Six battery cells share one gas passage under the lid. This part closes the passage from below: gas must rise from every cell, and each cell's acid droplets must find their way back to that same cell.

Datum: the lid's ledge, z = 0.
- Seat in the PP lid: 164.2 x 25.2 mm at z = 2, widening downward by 5 degrees a side to z = -5. The part goes in from below.
- Cells: pitch 28 mm along the length, with 1.6 mm PP partitions between them. These are welded to the lid's ribs at z = -5, and the part interrupts those ribs.
- The valve's housing comes down to z = 3 over the middle. Lead tabs in the cells reach z = -5.5.

Pressure is the same above and below. Acid mist, vibration. 200,000 a year.

Lid and partitions are PP, so this is PP too, injection moulded and welded to both. It is a wedge, so pushing it in closes the gap all round at once.

A wedge that only just fills its seat has nothing to spare for the weld, though: moulded to that size it has no stock to melt, and any shrinkage leaves a leak. So the part is 0.2 mm a side larger than its seat below z = 0, rib ends included, and 0.2 mm a side smaller above, to lead in and take the melt. It touches 2.3 mm short of home (0.2 / tan 5°) and is welded ultrasonically over that last stretch.

Five ribs, 1.6 mm thick, run down to z = -5 and continue the lid's own, so each partition meets an unbroken line to weld to. On top are six basins, 2 mm deep, one over each cell. The weirs between them line up with the ribs and keep one cell's droplets out of the next.

Each basin falls another 0.5 mm to a funnel near its middle, 6 mm wide at the top and 1.5 at the bottom. Gas rises through it and liquid drains back. The funnels end at z = -4.5, above the tabs. The weirs stop at z = 2, so gas still passes under the valve housing. The floor is 1.5 to 2 mm thick.

The model, in build123d:

```python
"""Manifold floor, as moulded: larger than its seat below the ledge, with stock for the weld to melt."""

from build123d import *

LEDGE_Z = 138.5
CELLS = 6
CELL_PITCH = 28
CELL_W = 80
PARTITION = 1.6
CELL_L = CELL_PITCH - PARTITION
SEAL_Z = 133.5
WALL = 2
SEAL = SEAL_Z - LEDGE_Z
DECK_DRAFT = 5
MANIFOLD_L = 164.2
MANIFOLD_W = 25.2
MANIFOLD_TOP = 2
MANIFOLD_T = 1.5
BASIN_DEPTH = 2
FALL_D = 20
FALL_H = 0.5
FUNNEL_D, FUNNEL_H, FUNNEL_HOLE = 6, 4, 1.5
SHEAR = 0.2  # a side: stock for the weld below the ledge, play above it
UP = (Align.CENTER, Align.CENTER, Align.MIN)
DOWN = (Align.CENTER, Align.CENTER, Align.MAX)


def manifold_seat(oversize=0):
    """The wedge that the manifold floor fills in the lid, down through the weld ribs"""
    with BuildPart(mode=Mode.PRIVATE) as wedge:
        with BuildSketch(Plane.XY.offset(MANIFOLD_TOP)):
            RectangleRounded(MANIFOLD_L + 2 * oversize, MANIFOLD_W + 2 * oversize, 1 + oversize)
        extrude(amount=SEAL - MANIFOLD_TOP)
        draft(wedge.faces().filter_by(Axis.Z, reverse=True), Plane.XY.offset(MANIFOLD_TOP), DECK_DRAFT)
    return wedge.part


tight, slack = manifold_seat(SHEAR), manifold_seat(-SHEAR)

# a shear joint all round, ribs included: tight below, slack above to lead in and take the melt
with BuildPart() as wedge:
    add(tight)
    split(bisect_by=Plane.XY, keep=Keep.BOTTOM)
    add(slack)

with BuildPart() as floor:
    add(wedge.part)
    with BuildSketch(Plane.XY.offset(SEAL)), GridLocations(CELL_PITCH, 0, CELLS, 1):  # leaves five weld ribs
        Rectangle(CELL_L, CELL_W)
    extrude(amount=-SEAL - WALL, mode=Mode.SUBTRACT)
    # one basin a cell; the weirs between them keep its acid apart and stiffen the ribs
    with BuildSketch(Plane.XY.offset(MANIFOLD_TOP)) as basins:
        Rectangle(MANIFOLD_L - 2 * MANIFOLD_T, MANIFOLD_W - 2 * MANIFOLD_T)
        with GridLocations(CELL_PITCH, 0, CELLS - 1, 1):
            Rectangle(PARTITION, MANIFOLD_W, mode=Mode.SUBTRACT)
        fillet(basins.vertices(), 2)
    extrude(amount=-BASIN_DEPTH, taper=2, mode=Mode.SUBTRACT)
    # each falls to a funnel, which lets gas up and droplets back
    with Locations((0, 0, MANIFOLD_TOP - BASIN_DEPTH - FALL_H)), GridLocations(CELL_PITCH, 0, CELLS, 1):
        Cone(FUNNEL_D / 2, FALL_D / 2, FALL_H, align=UP, mode=Mode.SUBTRACT)
        Cone(FUNNEL_HOLE / 2 + MANIFOLD_T, FUNNEL_D / 2 + MANIFOLD_T, FUNNEL_H, align=DOWN)
        Cone(FUNNEL_HOLE / 2, FUNNEL_D / 2, FUNNEL_H, align=DOWN, mode=Mode.SUBTRACT)

result = floor.part
```
